Inside a dancing toy, a crank pin has to swing an arm by way of this sliding rod, 78 times a minute. Measure from the crank's axis at the crank wheel's rear face, with x outward, y up and z forward. The wheel is 22 mm across its teeth and 4 mm thick, ahead of that face. Its pin, 5.7 mm across, points back at 4 mm radius. Two fixed posts, 4.6 mm across, stand at y = -15 and +14.3; their shoulders at z = -0.1 and a screw's flange at z = -2.5 bound the rod. The shoulder's lever has a 3 mm pin lying along x, from 5.1 to 13.1 mm, at y = 17.5 and z = 15.4. It moves 4 mm up and down with the rod, shifts 0.5 mm in z as it swings, and is dropped in from the front. It resists with up to 4.2 N. We need 100,000 a year, running with a little grease.

The rod should take only the pin's vertical movement. A cross slot 5.9 mm wide lets the pin run sideways and lifts the rod by 4 mm each way. Two upright slots, 4.8 mm wide, slide on the posts. The plate is 2 mm thick in 2.4 mm of room, with 2 mm of material beside each slot.

From its upper end an arm reaches 19 mm forward and ends in a fork. The fork's slot is 3.2 mm wide and open in front, with a flared mouth that finds the lever's pin at assembly. It is deep enough for the 0.5 mm shift.

The arm is 6.8 mm high. At the bottom of the stroke its corner passes the wheel's teeth with 0.5 mm to spare, so it can't grow downward. At 4.2 N its root sees 66 N·mm on 18.5 mm³, under 4 MPa; a prong of the fork, loaded 3 mm from its root, sees 12.6 N·mm on 1 mm³, or 13 MPa. The weakest place is the plate beside the upper slot. If the outer strip there, 2 mm square, took the arm's 66 N·mm alone on its 1.3 mm³, it would see 50 MPa. Acetal yields at about 65 MPa, so the strip bears this peak once, but with little to spare; at 78 strokes a minute it could tire, for under repeated load acetal lasts only up to about 30 MPa. So from the slot's lower end up to the arm, the plate must reach out as far as the arm's outer face. The strip is then 5.5 mm wide and sees 18 MPa on 3.7 mm³, and it passes behind the wheel as the rest of the plate does. The program still has the 2 mm strip.

I mould it in acetal, which slides well on the posts and the pin. All slots draw fore and aft, so the mould is a plain two-part one.

CAD program (CadQuery, mm):

```python
"""Left arm rod. x runs from the toy's middle and y from the floor, so the crank's axis is at x = 20.1, y = 97; z is as in the brief."""

import math
import cadquery as cq

PLAY = 0.2  # of moulded running fits, on the diameter
BOSS_D = 4.6
SHOULDER_H = 114.5
LEVER_L = 15.4
LEVER_PIN = (3, 8)
SLACK = 0.1
CRANK_MODULE = 1
CRANK_TEETH = 20
OUTPUT_AT = (0, 97)
THROW = 4
CRANK_PIN_D = 5.6
ROD_BACK, ROD_T, ROD_GUIDE = -2.3, 2, (82, 111.3)  # a post below the crank and one above
FORK_X, FORK_T, FORK_W, FORK_END, FORK_MOUTH = 25.6, 2.4, 6.8, 19, (1, 2.4)  # mouth: how much wider a side, how deep
FORK_DRAFT = 0.55

CRANK_X = CRANK_MODULE * (CRANK_TEETH + CRANK_TEETH) / 2 + SLACK
CRANK_AT = (CRANK_X, OUTPUT_AT[1])


def fork_gap(half, z0, z1, slope):
    """A gap through the fork along x, half wide a side at z0 and widening by the slope up to z1."""
    top = half + (z1 - z0) * slope
    return (
        cq.Workplane("YZ", origin=(FORK_X - 1, SHOULDER_H, 0))
        .polyline([(-half, z0), (half, z0), (top, z1), (-top, z1)])
        .close()
        .extrude(FORK_T + 2)
    )


def arm_rod():
    """The crank pin runs in its cross slot and lifts it; its fork takes the shoulder lever's pin."""
    x, y = CRANK_AT
    slot, guide = CRANK_PIN_D + 0.1 + PLAY, BOSS_D + PLAY
    front, fork = ROD_BACK + ROD_T, (LEVER_PIN[0] + PLAY) / 2
    cross_run, guide_run = 2 * THROW + 1, 2 * THROW
    low, high = ROD_GUIDE
    flare, mouth = FORK_MOUTH
    back = cq.Workplane("XY", origin=(0, 0, ROD_BACK))

    rod = back.moveTo(x, y).slot2D(cross_run + slot + 4, slot + 4).extrude(ROD_T)
    rod = rod.union(
        back.moveTo(x, (low + high) / 2)
        .slot2D(high - low + guide_run + guide + 4, guide + 4, 90)
        .extrude(ROD_T)
    )
    rod = rod.union(
        back.moveTo((x + FORK_X + FORK_T) / 2, SHOULDER_H)
        .rect(FORK_X + FORK_T - x, FORK_W)
        .extrude(ROD_T)
    )
    rod = rod.union(
        cq.Workplane("XY", origin=(FORK_X + FORK_T / 2, SHOULDER_H, front))
        .rect(FORK_T, FORK_W)
        .extrude(FORK_END - front, taper=FORK_DRAFT)
    )

    rod = rod.cut(back.moveTo(x, y).slot2D(cross_run + slot, slot).extrude(ROD_T))
    rod = rod.cut(
        back.pushPoints([(x, at) for at in ROD_GUIDE])
        .slot2D(guide_run + guide, guide, 90)
        .extrude(ROD_T)
    )
    rod = rod.cut(fork_gap(fork, LEVER_L - 3, FORK_END + 1, math.tan(math.radians(FORK_DRAFT))))
    return rod.cut(fork_gap(fork, FORK_END - mouth, FORK_END + 0.1, flare / mouth))


result = arm_rod()
```
